In a moving desk model, this arm carries a small satellite round a fixed globe. The datum is the shaft axis at the top of the hub disc, x outward along the arm.

- Hub: two slots, 4.92 × 2.72 mm and 2.8 mm deep, at x = 13.5 and -11.5, on a line 4.5 mm beside the axis.
- Near x = -2.6 another arm bridges over it at 60 degrees, leaving 7 mm of height.
- Satellite: three stacked sheets, 8.4 mm together, with openings 4.42 × 2.72 mm. It sits level at x = 86.5, its underside 62.5 mm up.
- Globe: 48.5 mm radius, centre 64.5 mm up, with a ring of 57.5 mm radius round its middle.
- Fixed upright at 125 mm radius; from its top a beam runs in to the globe, its underside 75 mm up. Arm and satellite pass under it.
- Load: satellite under 1 g; 0.012 N when a finger stops it; joints pressed by hand with up to 50 N.
- No glue; 20,000 a year.

The loads in running are tiny, so the joints and the space round the globe shape this arm. It is laser-cut from 2.8 mm plywood and stands on edge, stiff in the direction that carries the satellite.

The foot is 5.5 mm deep and passes under the bridging arm with 1.5 mm to spare. Two 5 mm tabs, 25 mm apart, press into the hub. The outer one stands where the bow begins to lift, so its root is filled out to full width.

From x = 13 the arm rises in a bow of 78 mm outer radius. That carries it well outside the globe's ring and brings it nearly upright at the tip, so the satellite sits level on a vertical tenon.

The tenon is 4.5 mm wide and 8.4 mm long, right through the three sheets, with a lead-in. Small shoulders beside it stop the stack. The tenon's top, 70.9 mm up, passes 4.1 mm under the beam.

Press the satellite on while the arm is loose, and hold the arm just under the tenon; then press the arm into the hub right over its tabs. With the arm already in the hub, 50 N on the tip would act 70.5 mm outside the outer tab, where the section is 2.8 × 5.5 mm: 3525 N mm over 14.1 mm³ is 250 MPa, and poplar plywood breaks below 60.

The model, in CadQuery:

```python
"""Long arm, drawn flat: x outward from the shaft axis, y up from the top of the hub disc; z = 0 is the face 5.9 beside the axis, and z runs towards the axis."""

import math
import cadquery as cq

PLY = 2.8  # poplar sheet of a nominal 3, as sanded
SHEET = PLY  # as measured, in classes of 0.05: the slots' width and the tabs' length follow it, and no other fit does
TAB_LEAD_IN = 0.5  # on tabs and tenons
ARM_TAB, ARM_TABS_AT = 5, (13.5, -11.5)
TENON = 4.5
LONG_DEPTH, LONG_R, LONG_BEND, LONG_HEEL, LONG_RISE, LONG_REACH = 5.5, 78, 13, -16, 62.5, 86.5
HEEL_R = 1.5


def both_sides(half):
    return half + [(-x, y) for x, y in reversed(half)]


def tab(width, way, sheets=1):
    """The corners of a tab through so many sheets, up (1) or down (-1) from its root, with a lead-in."""
    length = sheets * SHEET
    return both_sides([(way * width / 2, 0), (way * width / 2, way * (length - TAB_LEAD_IN)), (way * (width / 2 - TAB_LEAD_IN), way * length)])


def on_bow(start, radius, arc_radius, height):
    """Where an edge of a bow that leaves the level at start, with the outer radius given, reaches a height."""
    return start[0] + math.sqrt(arc_radius ** 2 - (start[1] + radius - height) ** 2), height


start, inner = (LONG_BEND, 0), LONG_R - LONG_DEPTH
outer_tip, inner_tip = (on_bow(start, LONG_R, r, LONG_RISE) for r in (LONG_R, inner))
outer_mid, inner_mid = (on_bow(start, LONG_R, r, LONG_RISE / 2) for r in (LONG_R, inner))

arm = (
    cq.Workplane("XY")
    .moveTo(LONG_BEND, LONG_DEPTH)
    .lineTo(LONG_HEEL, LONG_DEPTH)
    .lineTo(LONG_HEEL, 0)
    .lineTo(*start)
    .threePointArc(outer_mid, outer_tip)
    .lineTo(*inner_tip)
    .threePointArc(inner_mid, (LONG_BEND, LONG_DEPTH))
    .close()
    .extrude(PLY)
    .edges("|Z").edges("<X").edges(">Y")
    .fillet(HEEL_R)
)

# each tab's root, whole also where the bow lifts off the hub
roots = (
    cq.Workplane("XY")
    .pushPoints([(at, LONG_DEPTH / 4) for at in ARM_TABS_AT])
    .rect(ARM_TAB, LONG_DEPTH / 2)
    .extrude(PLY)
)
arm = arm.union(roots)

arm_tab = cq.Workplane("XY").polyline(tab(ARM_TAB, -1)).close().extrude(PLY)
for at in ARM_TABS_AT:
    arm = arm.union(arm_tab.translate((at, 0, 0)))

tenon = cq.Workplane("XY").polyline(tab(TENON, 1, sheets=3)).close().extrude(PLY)
arm = arm.union(tenon.translate((LONG_REACH, LONG_RISE, 0)))

result = arm
```
